- The grip by which a server of up to 80 kg is drawn out of its rack; one at each front corner.
- Datum: server's front edge y 0 (forward is negative), ear's mid-height z 0.
- It is held flat between the side wall and a clamp block, in y 0 to 23 and z ±21.6, by two M3 screws at y 16, z ±15.
- A latch leaf, 16 high, runs forward through the same plane at z 0. Its thumb tab, 29 high, lies between y −28 and −44. A finger must reach the tab and push it sideways while the hand pulls.
- Pull: 150 N forward with two hands on the server, 300 N if one hand does it all.
- Bare hands; dry room.
- Yearly need: 2,000.

A flat loop round the latch lets one hand release and pull. I cut it by laser from 3.04 mm stainless 304, with no bends, and tumble it until the edges are kind to the hand.

The loop reaches 62 mm forward and its bars are 5.5 wide. The opening is 32 high, so the 29 mm tab has 1.5 mm above and below, and 12.5 mm stays free between tab and front bar.

Taking the front bar as simply supported over 37.5 mm, 150 N in its middle gives 150 × 37.5 / 4 = 1,406 N·mm. The section modulus is 3.04 × 5.5² / 6 = 15.3 mm³, so the stress is 92 MPa. One-handed it is 183 MPa, still under the steel's yield of about 205.

Behind the front edge the loop ends in two feet, 13 high, with a 17 mm gap for the latch leaf. The outer front corners have a 10 mm radius.

The part in OpenSCAD (millimetres):

```openscad
// Pull loop.

$fn = 96;

T = 1.21;
HW = 267.5;
XI = HW - T;
SIDES = [-1, 1];
EAR_L = 23;
EAR_H = 22.9;
EAR_SLOT = 8.5;
LOOP_T = 3.04;
LOOP_W = 5.5;
LOOP_OUT = 62;
LOOP_R = 10;
EAR_SCREWS = [for (s = SIDES) [16, s * 15]];

CORE_OUT = XI - LOOP_T;
CORE_H = EAR_H - T - 0.1;

z = CORE_H - 0.1;

module loop() {
    hull() {
        for (s = SIDES)
            translate([LOOP_R - LOOP_OUT, s * (z - LOOP_R)])
                circle(r = LOOP_R);
        translate([0, -z])
            square([EAR_L, 2 * z]);
    }
}

module window() {
    r = LOOP_R - LOOP_W;
    translate([(LOOP_W - LOOP_OUT) / 2, 0])
        offset(r = r)
            square([LOOP_OUT - LOOP_W - 2 * r, 2 * (z - LOOP_W - r)], center = true);
}

module slot() {
    square([2 * EAR_L + 2, 2 * EAR_SLOT], center = true);
}

module screws() {
    for (p = EAR_SCREWS)
        translate(p)
            circle(d = 3.4);
}

// Profile drawn in YZ, thickness along +X
translate([CORE_OUT, 0, 0])
    rotate([90, 0, 90])
        linear_extrude(height = LOOP_T)
            difference() {
                loop();
                window();
                slot();
                screws();
            }
```
